The frame is a robot's outer arm: it joins the elbow's reducer to a lifting, turning shaft 275 mm ahead and carries their drives under a cover. Distances run forward from the elbow axis and heights from the underside: at 0 mm, the reducer below (72 mm spigot, 3 mm high, twelve M3 on 82 mm, one 4 mm dowel) and a motor flange at height 13 (64 mm spigot, four M4 at 39.5 mm radius); at 275 mm, a nut at height 10 (56 mm body, six M4 on 64 mm) and a second nut's holder at height 50 (73 mm spigot, four M4 on 80 mm); at 77.3 mm, a motor plate at height 50; at 135.9 and 206 mm, a motor plate and a shaft housing at height 10; at 61 mm, a 27 x 29 mm stop block below. The cover takes four M4 at the rim, a belt cover below takes four M3, an earth lug one M4, a belt's tension screws two 5 mm pins in the rim, and the setting of the axes' zeros two 6 mm holes in the underside. Panel brackets and a board carrier stand on the rim, peaks are 73 N m at the elbow and 810 N along the shaft, and 1,000 are made yearly.

An open tray suits these neighbours, since nearly all of them come from above. It is gravity die cast in A356, which pays at 1,000 a year, and then milled. The tray is 396 mm long, 135 mm wide and 50 mm high, with an 8 mm floor. Its walls are drafted on both sides and grow from about 7 mm at the rim to nearly 10 mm at the floor.

Both nuts must share one axis. Their seats, 56 and 73 mm, are therefore bored from above in one clamping. Four posts carry the upper holder at the rim and leave gaps between them for the belts.

Pads at height 10 take the sliding plates, and bosses in the wall take the rim's screws. The reducer's recess is 3.1 mm deep, so the unit seats on its bolted face and not on its 3 mm spigot. The stop block lies in a pocket 3 mm deep, whose walls spare its screw the shear.

The model, in CadQuery:

```python
"""Forearm frame. The origin lies on the elbow's axis, in the underside; forward is toward -x."""

import math
import cadquery as cq

OUTER_LINK = 275
LEAD_IN = 0.5
EDGE_BREAK = 0.4  # on the castings' machined edges that a hand meets
STOCK = 1.5
CAST_DRAFT = 1.5
PITCH = {3: 0.5, 4: 0.7, 5: 0.8, 6: 1, 8: 1.25, 10: 1.5, 12: 1.75, 16: 2, 32: 1.5}
CLEAR = {3: 3.4, 4: 4.5, 5: 5.5, 10: 11}
COUNTERBORE = {3: (6, 3.3), 4: (8, 4.4), 5: (10, 5.3), 10: (17, 10.3)}
POINT = math.tan(math.radians(20))  # of a 140 degree drill, for each mm of radius
DOWN, UP = -1, 1


class Holes:
    def __init__(self, spots, way, d, depth, kind="drill", through=True, sink=None):
        self.spots, self.way, self.d, self.depth = spots, way, d, depth
        self.kind, self.through, self.sink = kind, through, sink


def polar(r, angle, centre=(0, 0)):
    return centre[0] + r * math.cos(math.radians(angle)), centre[1] + r * math.sin(math.radians(angle))


def circle_of(d, count, start=0, centre=(0, 0)):
    return [polar(d / 2, start + 360 * k / count, centre) for k in range(count)]


def pairs(xs, y):
    return [(x, side * y) for x in xs for side in (-1, 1)]


def level(spots, z):
    return [(x, y, z) for x, y in spots]


def rise(height, angle):
    return height * math.tan(math.radians(angle))


def tapped(spots, way, size, depth, through=False):
    return Holes(spots, way, size, depth, "tap", through)


def reamed(spots, way, d, depth, through=False):
    return Holes(spots, way, d, depth, "ream", through)


def screw_holes(spots, way, size, depth, sunk=False):
    return Holes(spots, way, CLEAR[size], depth, sink=COUNTERBORE[size] if sunk else None)


def drilled_depth(holes):
    """How deep the full diameter of a blind hole is drilled, its thread or reamed length included."""
    return holes.depth + {"tap": 3 * PITCH.get(holes.d, 0), "ream": 1, "drill": 0}[holes.kind]


def drill_size(holes):
    return {"tap": round(holes.d - PITCH.get(holes.d, 0), 2), "ream": holes.d - 0.2, "drill": holes.d}[holes.kind]


BELT_PITCH = 3
NUT_TEETH, SCREW_TEETH, LIFT_TEETH, LAY_SMALL_TEETH, LAY_LARGE_TEETH, ROLL_TEETH = 72, 66, 44, 20, 62, 16
LIFT_BELT, SPLINE_BELT, ROLL_BELT = 561, 285, 264


def pitch_radius(teeth):
    return teeth * BELT_PITCH / math.tau


def centres(length, large, small):
    """The distance at which a belt of that length is taut on two pulleys."""
    a, b = pitch_radius(large), pitch_radius(small)
    free = length - math.pi * (a + b)
    return round((free + math.sqrt(free**2 - 8 * (a - b) ** 2)) / 4, 1)


QUILL_X = -OUTER_LINK
LIFT_X = QUILL_X + centres(LIFT_BELT, SCREW_TEETH, LIFT_TEETH)
LAY_X = QUILL_X + centres(SPLINE_BELT, NUT_TEETH, LAY_SMALL_TEETH)
ROLL_X = LAY_X + centres(ROLL_BELT, LAY_LARGE_TEETH, ROLL_TEETH)
NOSE = (QUILL_X, 0)
SIZE_20 = {"spigot": 72, "bolts": 82}
RING_SCREWS = 12
REDUCER_SPIGOT = 3
SPIGOT_RELIEF = 0.1  # each reducer seats on its bolted face, and its spigot ends so far off the floor of the recess
FLANGE_SPIGOT = 64
REDUCER_WEB = 10
FLANGE_BOLTS = [polar(39.5, angle) for angle in (75, 105, 255, 285)]
DOWEL_D, DOWEL_DEPTH, DOWEL_ANGLE = 4, 5, 15  # a dowel clocks each reducer's fixed ring, and one its output ring
ZERO_PIN = 6  # reamed holes that a setting pin lines up, to give the encoders their zero
ELBOW_STOP_BOSS = 16.5
BLOCK_X = -61
BLOCK_L = 27
BLOCK_W = 29
BLOCK_CORNER = 4.5
BLOCK_SINK = 3
BLOCK_SCREW = 10
SPOT_FACE = 10
ELBOW_REDUCER_Z = REDUCER_SPIGOT  # in the forearm
ELBOW_RECESS = ELBOW_REDUCER_Z + SPIGOT_RELIEF
ELBOW_ZERO = (54, 22)  # from the elbow's axis; both links' holes line up with the arm stretched out
NUT_BODY = 56
NUT_BOLTS = circle_of(64, 6)
HOLDER_SPIGOT = 73
HOLDER_BOLTS = circle_of(80, 4)
NOSE_R, TAIL_R, SIDE_R, BAND_H, BAND_DRAFT, BAND_EDGE = 55, 66, 1700, 50, 2.5, 2
FRAME_WALL, FRAME_FLOOR, PAD_Z, ELBOW_PAD_Z, ELBOW_PAD_D = 9, 8, 10, ELBOW_REDUCER_Z + REDUCER_WEB, 92
FLUTES = [*pairs([-241.5], 46), *(polar(52.5, side * 73) for side in (-1, 1))]
FLUTE_BOSS_D = 11
FLUTE_SEAT_D = 13
FLUTE_SEAT_H = 2
POST_W, POST_INSIDE, POST_END = 12, 35.5, 45.5
LIFT_SLOTS, LIFT_BOSS_W, LIFT_BOSS_Y = pairs((-20, 4), 48), 14, 41
JACK_PINS = pairs([20], 48)
JACK_PIN_D = 5
JACK_PIN_DEPTH = 12
BRACKET_FOOT, BRACKET_SCREWS, BRACKET_BOSS_Y = (-22, 2), pairs((-16.5, -3.5), 51.5), 47.5
LAY_SLOTS, LAY_PAD, LAY_HOLE_D, SLOT_TRAVEL = pairs([0], 26), (28, 70), 43, 4
ROLL_SLOTS = pairs((-12, 12), 33)
ROLL_PLATE = (44, 80)
ROLL_HOLE_D = 26
CARRIER_SCREWS = [(-187, -48), (-174, -48)]
CARRIER_BOSS = (-193, -168, -42)
FOREARM_EARTH = (50.5, 0)
QUILL_ZERO = (-321, 0)  # locates the gauge that sets the quill's end face and flat, for the zeros of lift and roll
EARS = [*pairs([QUILL_X], 37.5), *pairs([-152], 38)]


def moved(spots, x):
    return [(u + x, v) for u, v in spots]


FRAME_HOLES = {
    "reducer": screw_holes(level(circle_of(SIZE_20["bolts"], RING_SCREWS), ELBOW_PAD_Z), DOWN, 3, ELBOW_PAD_Z, True),
    "motor flange": tapped(level(FLANGE_BOLTS, ELBOW_PAD_Z), DOWN, 4, ELBOW_PAD_Z, True),
    "spline nut": tapped(level(moved(NUT_BOLTS, QUILL_X), PAD_Z), DOWN, 4, PAD_Z, True),
    "tensioned plates": tapped(level(moved(LAY_SLOTS, LAY_X) + moved(ROLL_SLOTS, ROLL_X), PAD_Z), DOWN, 4, PAD_Z, True),
    "posts": tapped(level(moved(HOLDER_BOLTS, QUILL_X) + moved(LIFT_SLOTS, LIFT_X) + BRACKET_SCREWS + CARRIER_SCREWS, BAND_H), DOWN, 4, 11),
    "cover": tapped(level(FLUTES, BAND_H - FLUTE_SEAT_H), DOWN, 4, 11),
    "stop": tapped([(BLOCK_X, 0, BLOCK_SINK)], UP, BLOCK_SCREW, ELBOW_STOP_BOSS - BLOCK_SINK, True),
    "dowel": reamed([(*polar(SIZE_20["bolts"] / 2, -DOWEL_ANGLE), 0)], UP, DOWEL_D, DOWEL_DEPTH),
    "zeros": reamed(level([ELBOW_ZERO, QUILL_ZERO], 0), UP, ZERO_PIN, 8),
    "tension pins": reamed(level(moved(JACK_PINS, LIFT_X), BAND_H), DOWN, JACK_PIN_D, JACK_PIN_DEPTH),
    "earth": tapped(level([FOREARM_EARTH], 0), UP, 4, ELBOW_PAD_Z, True),
    "belt cover": tapped(level(EARS[:2], 0), UP, 3, 8),
    "belt cover, rear": tapped(level(EARS[2:], 0), UP, 3, PAD_Z, True),
}


def turn(points, spots=((0, 0),)):
    """Revolves a profile of (r, z) corners about an upright axis at each spot."""
    solid = cq.Workplane("XZ").polyline(points).close().revolve(360, (0, 0, 0), (0, 1, 0)).val()
    return cq.Workplane("XY").pushPoints(spots).eachpoint(lambda place: solid.moved(place), True)


def drum(d, z0, z1, spots=((0, 0),)):
    return turn([(0, z0), (d / 2, z0), (d / 2, z1), (0, z1)], spots)


def seat(d, mouth, floor, spots=((0, 0),)):
    """A bore with a lead-in at its mouth."""
    way = math.copysign(LEAD_IN, floor - mouth)
    return turn([(0, mouth), (d / 2 + LEAD_IN, mouth), (d / 2, mouth + way), (d / 2, floor), (0, floor)], spots)


def drilled(holes):
    r, depth = holes.d / 2, holes.depth
    mouth = [(r, 0)]
    if holes.sink:
        wide, deep = holes.sink
        mouth = [(wide / 2, 0), (wide / 2, deep), (r, deep)]
    floor = [(0, depth)]
    if not holes.through:
        core, bottom = drill_size(holes) / 2, drilled_depth(holes)
        floor = [(core, depth), (core, bottom), (0, bottom + core * POINT)]
    return turn([(u, holes.way * z) for u, z in [(0, 0), *mouth, (r, depth), *floor]], holes.spots)


def oblong(x0, x1, y0, y1, r, spot=(0, 0), angle=0):
    """A rounded rectangle, turned about the spot from which it is measured."""
    return (x0 + x1) / 2, (y0 + y1) / 2, abs(x1 - x0), abs(y1 - y0), r, spot, angle


def disc(d, spot=(0, 0)):
    return 0, 0, 0, 0, d / 2, spot, 0


def prism(outline, z0, z1, grow=0, taper=0):
    """Extrudes an outline, grown all round, from z0 to z1; with taper it narrows on the way."""
    x, y, length, width, r, spot, angle = outline
    plane = cq.Workplane("XY", origin=(*spot, z0)).transformed(rotate=(0, 0, angle)).center(x, y)
    if length:
        drawn = plane.rect(length - 2 * r, width - 2 * r).offset2D(r + grow)
    else:
        drawn = plane.circle(r + grow)
    return drawn.extrude(z1 - z0, taper=taper)


def block_outline(play=0):
    return oblong(-BLOCK_L / 2 - play, BLOCK_L / 2 + play, -BLOCK_W / 2 - play, BLOCK_W / 2 + play, BLOCK_CORNER + play, (BLOCK_X, 0))


SIDE_X = ((SIDE_R - NOSE_R) ** 2 - (SIDE_R - TAIL_R) ** 2 - OUTER_LINK**2) / (2 * OUTER_LINK)
SIDE_Y = math.sqrt((SIDE_R - TAIL_R) ** 2 - SIDE_X**2)  # the side arcs' centres lie across the arm from them


def forearm_outline(z, inset=0):
    """Nose, tail and two long arcs that touch both."""
    nose = polar(NOSE_R - inset, math.degrees(math.atan2(SIDE_Y, QUILL_X - SIDE_X)), NOSE)
    tail = polar(TAIL_R - inset, math.degrees(math.atan2(SIDE_Y, -SIDE_X)))
    widest = SIDE_R - inset - SIDE_Y
    return (
        cq.Workplane("XY", origin=(0, 0, z))
        .moveTo(nose[0], -nose[1])
        .threePointArc((SIDE_X, -widest), (tail[0], -tail[1]))
        .threePointArc((TAIL_R - inset, 0), tail)
        .threePointArc((SIDE_X, widest), nose)
        .threePointArc((QUILL_X - NOSE_R + inset, 0), (nose[0], -nose[1]))
        .close()
    )


def outward(spot):
    """The direction in which the forearm's side faces at a spot."""
    x, y = spot
    return math.degrees(math.atan2(y, x) if x > 0 else math.atan2(y + math.copysign(SIDE_Y, y), x - SIDE_X))


def frame_posts():
    """Bosses on the wall and the free post: they carry the nut holder, the lift motor, the panel's brackets and the board's carrier."""
    half, reach = POST_W / 2, TAIL_R + 10
    posts = [oblong(POST_INSIDE, reach if angle else POST_END, -half, half, 3, NOSE, angle) for angle in (0, 90, 180, 270)]
    for (x, y), (end, _) in zip(moved(LIFT_SLOTS, LIFT_X), moved(LIFT_SLOTS[:2] + JACK_PINS, LIFT_X)):
        posts.append(oblong(x - LIFT_BOSS_W / 2, end + LIFT_BOSS_W / 2, math.copysign(LIFT_BOSS_Y, y), math.copysign(reach, y), 3))
    posts.append(oblong(*CARRIER_BOSS, -reach, 3))
    return posts + [oblong(*BRACKET_FOOT, side * BRACKET_BOSS_Y, side * reach, 3) for side in (-1, 1)]


def frame_pads():
    return [oblong(x - w / 2, x + w / 2, -h / 2, h / 2, 4) for x, (w, h) in ((LAY_X, LAY_PAD), (ROLL_X, (ROLL_PLATE[0] + SLOT_TRAVEL, ROLL_PLATE[1] + 6)))]


def rooted(outline, top, draft=CAST_DRAFT):
    """A boss on the frame's floor, filleted at its root. It has the outline's size at its top."""
    floor = FRAME_FLOOR - 0.1
    piece = prism(outline, floor, top, rise(top - floor, draft), draft).union(prism(outline, floor - 1, floor, 4))
    ledge = piece.faces("|Z").faces(">Z[1]").val()
    return piece.newObject([edge for wire in ledge.innerWires() for edge in wire.Edges()]).fillet(2)


def frame_room():
    """The hollow that the casting's core leaves between walls, posts and pads."""
    high = BAND_H + STOCK
    room = (
        forearm_outline(high, FRAME_WALL - rise(STOCK, CAST_DRAFT))
        .extrude(FRAME_FLOOR - high, taper=CAST_DRAFT)
        .edges("<Z")
        .fillet(3)
    )
    for post in frame_posts():
        room = room.cut(rooted(post, high))
    for spot in FLUTES:
        room = room.cut(rooted(oblong(-FLUTE_BOSS_D / 2, 2 * FLUTE_BOSS_D, -FLUTE_BOSS_D / 2, FLUTE_BOSS_D / 2, 5, spot, outward(spot)), high))
    for pad in [*frame_pads(), disc(HOLDER_SPIGOT - 1, NOSE)]:
        room = room.cut(rooted(pad, PAD_Z + STOCK, 5))
    for pad in (disc(ELBOW_PAD_D - 1), oblong(BRACKET_FOOT[0] - 4, TAIL_R, -TAIL_R, TAIL_R, 1)):
        room = room.cut(rooted(pad, ELBOW_PAD_Z + STOCK, 3))
    return room.cut(rooted(oblong(BLOCK_X - BLOCK_L / 2 - 3, 5 - ELBOW_PAD_D / 2, -22, 22, 8), ELBOW_STOP_BOSS, 3))


frame = (
    forearm_outline(0)
    .extrude(BAND_H, taper=BAND_DRAFT)
    .edges(">Z")
    .fillet(BAND_EDGE)
    .edges("<Z")
    .chamfer(EDGE_BREAK)
    .cut(frame_room())
    .cut(seat(HOLDER_SPIGOT, BAND_H, PAD_Z, [NOSE]))
    .cut(seat(NUT_BODY, PAD_Z, 0, [NOSE]))
    .cut(drum(ELBOW_PAD_D, ELBOW_PAD_Z, BAND_H))
    .cut(seat(FLANGE_SPIGOT, ELBOW_PAD_Z, 0))
    .cut(seat(SIZE_20["spigot"], 0, ELBOW_RECESS))
)
for pad in frame_pads():
    frame = frame.cut(prism(pad, PAD_Z, PAD_Z + STOCK, 0.5))
frame = (
    frame.cut(drum(LAY_HOLE_D, 0, PAD_Z, [(LAY_X, 0)]))
    .cut(drum(ROLL_HOLE_D, 0, PAD_Z, [(ROLL_X, 0)]))
    .cut(seat(FLUTE_SEAT_D, BAND_H, BAND_H - FLUTE_SEAT_H, FLUTES))
    .cut(drum(SPOT_FACE, ELBOW_PAD_Z, ELBOW_PAD_Z + STOCK, [FOREARM_EARTH]))
    .cut(prism(block_outline(0.05), 0, BLOCK_SINK))
)
for holes in FRAME_HOLES.values():
    frame = frame.cut(drilled(holes))

result = frame
```
